Design the bottom of the cabinet's tray. It carries a spinning chamber and passes leaks to a pan below.

Coordinates: x forward from the stand's rear edge, y right of the centreline.

- Below: two steel cross rails with M6 threads at x 44 and 562, y ±140. Steel side rails bear the tray sides from x 50 to 556.
- Round it: rear panel's inner face at x 6, front sill from x 570, tray sides from y ±185, both polypropylene.
- On it, also polypropylene: a rear sill, 16 mm high, lies right across from x 6 to 26 and keeps water from the rear panel. A 12 mm valve panel stands right across, from x 90 to 102, and must be located for assembly.
- Four rubber mounts, 30 mm across, at x 235 and 500, y −122 and 166. Their M8 threads are 8 mm deep.

The mounts carry 32 kg, plus a pull of 120 N that turns with the rotor. Water may collect on either side of the valve panel. The drip pan lies under x 53 to 553, y ±190.

Clean room, 20 °C; 200 a year.

The floor joins a polypropylene tray, so I rout it from 15 mm plate of the same plastic, which can be hot-gas welded to its neighbours. It measures 564 × 370 mm and fills the space between panel, sill and sides.

The valve panel stands in a groove 12.2 mm wide and 3 mm deep, which holds it in place for welding. Once welded, the panel divides the tray, so there is a 12 mm drain hole on each side of it, at x 75 and 130. Both lie over the pan.

Each mount has a 9 mm hole with a well below, 18 mm across and 8 mm deep, for washer and screw head. That leaves 7 mm under the mount, and an M8 × 16 screw with a 1.6 mm washer enters 7.4 of the thread's 8 mm. Pressure on the plastic is low. Even if one mount took the whole turning pull, it would be (78 + 120) / (π/4 × (30² − 9²)) = 0.3 MPa. The floor's long edges are welded to the tray sides, which stand on the side rails, so it bends across its 370 mm. The same 198 N, 63 mm from the left side, gives 198 × 63 × 307 / 370 = 10 350 N mm, or about 3 MPa in a strip 100 mm wide, which is low too.

Four 6.6 mm holes take the bolts to the rails. They lie 9 mm beyond the pan's ends, and water on the floor could seep past plain washers and miss the pan. Each bolt therefore gets a stainless steel washer with a bonded rubber face, 14 mm across and 3 mm thick, whose rubber seals on the floor and round the screw. It clears the front sill by 1 mm, and an M6 × 25 bolt enters the rail's thread by 25 − 15 − 3 = 7 mm.

The model, in build123d:

```python
"""Tray floor."""

from build123d import *

CLEAR = {3: 3.4, 4: 4.5, 5: 5.5, 6: 6.6, 8: 9}
WASHER_WELL = {8: 18}
DEPTH = 606
WIDTH = 410
HALF = WIDTH / 2
WALL = 12
STAND_TOP = 785
DADO = 3
DADO_PLAY = 0.2
BAR_W, BAR_T = 50, 12
RAIL_Z = STAND_TOP - BAR_W / 2
CROSS_X = BAR_W - BAR_T / 2
SKIN_SCREW_Z = (180, 683)
CROSS_RAILS = [(CROSS_X, RAIL_Z), (DEPTH - CROSS_X, RAIL_Z), (DEPTH - CROSS_X, SKIN_SCREW_Z[0])]
TRAY_SIDE_T, TRAY_FLOOR_T = 20, 15
TRAY_INNER = HALF - TRAY_SIDE_T
TRAY_FLOOR_Z = STAND_TOP + TRAY_FLOOR_T
SILL_X = 570
WEEPS, TRAY_WEEP_D = [(75, -100), (130, -100)], 12  # a leak runs through these into the drip pan
TRAY_BOLT_Y = 140
TRAY_BOLTS = [(x, s * TRAY_BOLT_Y, TRAY_FLOOR_Z) for x, _ in CROSS_RAILS[:2] for s in (-1, 1)]
REAR_X = -4
REAR_T = 10
REAR_IN = REAR_X + REAR_T
BOWL_Y = 22
Z = Vector(0, 0, 1)
MOUNT_U = 144
MOUNT_X = (235, 500)
MOUNTS = [(x, BOWL_Y + s * MOUNT_U) for x in MOUNT_X for s in (-1, 1)]
MOUNT_WELL = 8
BULKHEAD_X = 90


def aim(at, way):
    """A place whose z points along way."""
    return Plane(Vector(at), z_dir=Vector(way)).location


def block(xs, ys, zs, mode=Mode.ADD):
    """A box between limits; a single number is a width about 0."""
    spans = [sorted(s) if isinstance(s, tuple) else (-s / 2, s / 2) for s in (xs, ys, zs)]
    with Locations(tuple((a + b) / 2 for a, b in spans)):
        Box(*(b - a for a, b in spans), mode=mode)


def drill(d, depth, places=((0, 0, 0),), way=Z):
    with Locations(*[aim(p, way) for p in places]):
        Cylinder(d / 2, depth, align=(Align.CENTER, Align.CENTER, Align.MIN), mode=Mode.SUBTRACT)


with BuildPart() as floor:
    block((REAR_IN, SILL_X), 2 * TRAY_INNER, (0, TRAY_FLOOR_T))
    drill(CLEAR[6], TRAY_FLOOR_T, [(x, y) for x, y, _ in TRAY_BOLTS])  # beyond the drip pan, so rubber-faced washers seal them
    drill(CLEAR[8], TRAY_FLOOR_T, MOUNTS)
    drill(WASHER_WELL[8], MOUNT_WELL, MOUNTS)
    drill(TRAY_WEEP_D, TRAY_FLOOR_T, WEEPS)
    with Locations((BULKHEAD_X + WALL / 2, 0, TRAY_FLOOR_T)):  # the valve panel stands here
        Box(WALL + DADO_PLAY, WIDTH, 2 * DADO, mode=Mode.SUBTRACT)

result = floor.part
```
